This member carries the robot's screen head above its frame. It stands upright on a steel cross member whose top face is 61.9 mm wide and 25.4 mm deep; that face's centre is the datum.

In front, brackets are screwed on with M5 pairs at x ±8, at heights of 59, 135 and 160 mm. Behind, a strut takes M5 on the centreline at 135 and 160 mm, and a cover takes M4 at 78 mm. All these screws are driven from outside, with no access to the far side. Cables 4.5 mm thick climb past on either side. Up to a height of 69 mm the nearest have their centres 20 mm from the centreline and 21 mm in front of the datum; from there they slant back, and from 121 mm up they run beside the member, 26 mm from the centreline.

People will lean on the head: count on 200 N level, 200 mm above the datum, in any direction. Indoors, hidden under covers. Quantity: 1,000 a year.

Welding to a steel face points to a steel tube, sawn square and drilled in a jig. A depth of 25.4 mm matches the cross member, so both lie flush in front and behind, and the weld fills the groove over its rounded corners.

The width is 38.1 mm. With corners of 6 mm radius, that leaves 26 mm of flat, just enough for the 10 mm heads of two M5 rivet nuts at ±8. It also clears the cables, by 2 mm where they slant past its front corners and by 4.5 mm beside it.

Screws that can be reached from one side only need rivet nuts. Hence 7 mm holes for M5 and one of 6 mm for M4, through one wall each. The wall is 3 mm, the most these nuts grip.

Leaning gives 200 × 200 = 40 N m at the foot, or 17 MPa in the weaker direction, and bends the tube by 0.09 mm, so the screws and the cross member set the section, not strength or stiffness. The length is 174 mm, 14 mm past the last holes. It is powder-coated with the frame.

The model, in CadQuery:

```python
"""Neck tube."""

import cadquery as cq

SIDES = (1, -1)  # left, right
RIVET_NUT = {4: (6, 9, 10), 5: (7, 10, 12)}
TUBE_W, TUBE_H, TUBE_WALL = 38.1, 25.4, 3
UPRIGHT_TOP = 858
NECK_TUBE_TOP = 1032
NECK_TUBE_SCREW_Z, BRACKET_SCREW_X = 936, 8
HEAD_BOLT_Z = (993, 1018)
HOOD_SCREW_Z = 917
NECK_TUBE_HOLES = [(RIVET_NUT[5][0], s * BRACKET_SCREW_X, z - UPRIGHT_TOP, -1) for z in (HOOD_SCREW_Z, *HEAD_BOLT_Z) for s in SIDES]
NECK_TUBE_HOLES += [(RIVET_NUT[d][0], 0, z - UPRIGHT_TOP, 1) for d, z in zip((4, 5, 5), (NECK_TUBE_SCREW_Z, *HEAD_BOLT_Z))]
length = NECK_TUBE_TOP - UPRIGHT_TOP
holes = NECK_TUBE_HOLES
w = TUBE_W
h = TUBE_H
wall = TUBE_WALL

bore = cq.Workplane("XY").rect(w - 2 * wall, h - 2 * wall).extrude(length).edges("|Z").fillet(wall)
tube = cq.Workplane("XY").rect(w, h).extrude(length).edges("|Z").fillet(2 * wall).cut(bore)
for d, x, z, side in holes:
    tube = tube.cut(
        cq.Workplane("XZ", origin=(x, side * h / 2, z)).circle(d / 2).extrude(2 * wall, both=True)
    )

result = tube
```
